In a toy's drive, one vertical shaft joins the gearbox to a swivelling wheel unit below, and also keeps that unit from falling out when the toy is lifted.

Datum: the shaft's lower end; heights upward (mm).
- 0 to 4.6: blind bore of a bevel pinion, 1.92, pressed on last from below.
- 4.7 to 14.8: running bore of the swivel, 2.12.
- 15.4 to 17.6: running bore of the gearbox floor, 2.12, in a boss 5 across.
- 18.8 to 24.8: spur gear, bore 1.92, pressed on from above. It needs a seat at 18.8.
- From 28.2: running bore of the lid, 2.12, open to 32.9.
- Between floor boss and gear, something must carry the hanging unit, with 0.3 to 0.5 of free play, because the plastics swell.
- Torque 0.095 N m at stall, about 170 rpm, greased.
- Yearly need 100,000.

The bores settle the diameter: 2.0 gives 0.08 of grip in the gears and 0.12 of running clearance. At stall the shear is 16 x 95 / (π x 2³) = 60 N/mm², which soft steel carries easily.

The open choice is how to make the seat. A clip needs a groove in a 2 mm shaft and one more part to fit. I head a collar on the wire instead, which suits C10C steel and this volume.

The collar is 3.4 across and 0.8 thick, from 18.0 to 18.8. Its top sets the gear's height, and its underside stays 0.4 above the floor boss. When the toy is lifted, it lands on that boss.

The shaft is 31 long, so it runs 2.8 deep in the lid and cannot touch the end of that bore. Both ends have 0.3 chamfers that lead them into the press bores.

The model, in OpenSCAD:

```openscad
// Spindle.

$fn = 96;

SHAFT_D = 2;
SHAFT_CHAMFER = 0.3;
GEAR_Z = 32.6;
SPINDLE_Z = 13.8;
SPINDLE_L = 31;
COLLAR_D = 3.4;
COLLAR_Z = [GEAR_Z - 0.8, GEAR_Z];  // the spindle's collar and the floor of its pinion's bore set the swivel's end play

module shaft(d, length) {
    r = d / 2;
    c = SHAFT_CHAMFER;
    rotate_extrude()
        polygon([
            [0, 0], [r - c, 0], [r, c],
            [r, length - c], [r - c, length], [0, length]
        ]);
}

union() {
    shaft(SHAFT_D, SPINDLE_L);
    translate([0, 0, COLLAR_Z[0] - SPINDLE_Z])
        cylinder(d = COLLAR_D, h = COLLAR_Z[1] - COLLAR_Z[0]);
}
```
